- 1,000 a year, two per tracked mower; each holds the three wheels inside one rubber track.
- Datum: floor, track's middle plane, midpoint between the end wheels.
- End wheels: 160 mm diameter, 22 mm rims, axles 106 mm high and 332 mm fore and aft. Each must slide at least 35 mm inward for fitting the track and 10 mm outward as it stretches.
- Middle wheel: 130 mm diameter, fixed axle 91 mm high.
- Axles are 67 mm long, with an M12 screw into each end.
- The frame's flange rests 146 mm high, reaching to 18 mm from the middle plane on the inner side.
- Tensioner brackets, 6.35 mm thick with 14 mm tabs, stand on both sides, 225 mm fore and aft, 106 mm high.
- The track's guide horns pass below, up to 52 mm high.
- Loads: 1,560 N of weight; 2.8 kN lengthwise at an end axle.
- Mud, stones and water.

Each axle needs support at both ends, and mud must fall out, so the beam is a channel open downward. It is laser cut and folded from 3.42 mm S235. At 74 mm outside it leaves 67.2 mm between the walls, and the screws draw them onto the 67 mm axles.

Slots 100 x 13 mm carry the end axles. They allow 15 mm outward from the working position. Inward, the wheel meets the end of its opening in the top after about 49 mm, which is still enough to work the track on.

The wheels stand higher than the top, so it has openings 28 mm wide, 3 mm clear of each side of the rims. Two solid bridges 140 mm long remain between them and tie the walls together. The walls end 62 mm above the floor, 10 mm over the guide horns. Slots of 14.3 x 6.65 mm locate the bracket tabs for welding.

CAD program (FreeCAD, mm):

```python
"""Track beam. A channel that opens downward; its origin is on the floor under its middle."""

import FreeCAD as App
import Part
from FreeCAD import Vector

FRAME_T = 3.42
LEVER_T = 6.35
FRAME_R = 4
CLEAR = {3: 3.4, 4: 4.5, 5: 5.5, 6: 6.6, 8: 9, 10: 11, 12: 13}  # holes for screws
CARCASS = 11
LUG_H = 15
TRACK_T = CARCASS + LUG_H
IDLER_R, LOAD_WHEEL_R, IDLER_Y = 80, 65, 332
IDLER_Z, LOAD_WHEEL_Z = TRACK_T + IDLER_R, TRACK_T + LOAD_WHEEL_R
RIM_W = 22
BEAM_W, BEAM_TOP, BEAM_LOW, BEAM_END = 74, 146, 62, 377
TENSION_Y = 225
LUG_TAB = 14


def arched(half, low, top, end, radius):
    """A block along Y with its two long top edges rounded."""
    block = Part.makeBox(2 * half, 2 * end, top - low, Vector(-half, -end, low))
    edges = [e for e in block.Edges
             if abs(e.CenterOfMass.z - top) < 0.01 and abs(e.CenterOfMass.y) < 0.01]
    return block.makeFillet(radius, edges)


def cross_block(y, z, length, height):
    """A block across the beam, centred on y and z."""
    return Part.makeBox(2 * BEAM_W, length, height, Vector(-BEAM_W, y - length / 2, z - height / 2))


def cross_slot(y, z, length, height):
    """A round-ended bar across the beam, centred on y and z."""
    r = height / 2
    s = length / 2 - r
    x = -BEAM_W
    a, b = Vector(x, y - s, z - r), Vector(x, y + s, z - r)
    c, d = Vector(x, y + s, z + r), Vector(x, y - s, z + r)
    wire = Part.Wire([
        Part.LineSegment(a, b).toShape(),
        Part.Arc(b, Vector(x, y + s + r, z), c).toShape(),
        Part.LineSegment(c, d).toShape(),
        Part.Arc(d, Vector(x, y - s - r, z), a).toShape(),
    ])
    return Part.Face(wire).extrude(Vector(2 * BEAM_W, 0, 0))


def window(y, width, length, radius):
    """A cutter with rounded corners for an opening in the top of the beam."""
    block = Part.makeBox(width, length, 3 * FRAME_T,
                         Vector(-width / 2, y - length / 2, BEAM_TOP - 2 * FRAME_T))
    edges = [e for e in block.Edges if abs(e.Vertexes[0].Z - e.Vertexes[1].Z) > 1]
    return block.makeFillet(radius, edges)


half, wall_top = BEAM_W / 2, BEAM_TOP - FRAME_T - FRAME_R
channel = arched(half, BEAM_LOW, BEAM_TOP, BEAM_END, FRAME_R + FRAME_T).cut(
    arched(half - FRAME_T, BEAM_LOW - 10, BEAM_TOP - FRAME_T, BEAM_END + 10, FRAME_R))

side = cross_slot(0, (wall_top + BEAM_LOW) / 2 - 1, 2 * BEAM_END, wall_top - BEAM_LOW - 2)
side = side.fuse(cross_block(0, BEAM_TOP, 2 * IDLER_Y, 40)).removeSplitter()

cutters = [Part.makeCylinder(CLEAR[12] / 2, 2 * BEAM_W, Vector(-BEAM_W, 0, LOAD_WHEEL_Z), Vector(1, 0, 0))]
for way in (1, -1):
    cutters.append(cross_slot(way * (IDLER_Y - 28), IDLER_Z, 100, CLEAR[12]))
    cutters.append(cross_block(way * TENSION_Y, IDLER_Z, LEVER_T + 0.3, LUG_TAB + 0.3))  # for the lugs' tabs

cutters.append(window(0, RIM_W + 6, 144, 3))
for y in (IDLER_Y, -IDLER_Y):
    cutters.append(window(y, RIM_W + 6, 240, 3))

result = channel.common(side).cut(cutters).removeSplitter()
Part.show(result)
```
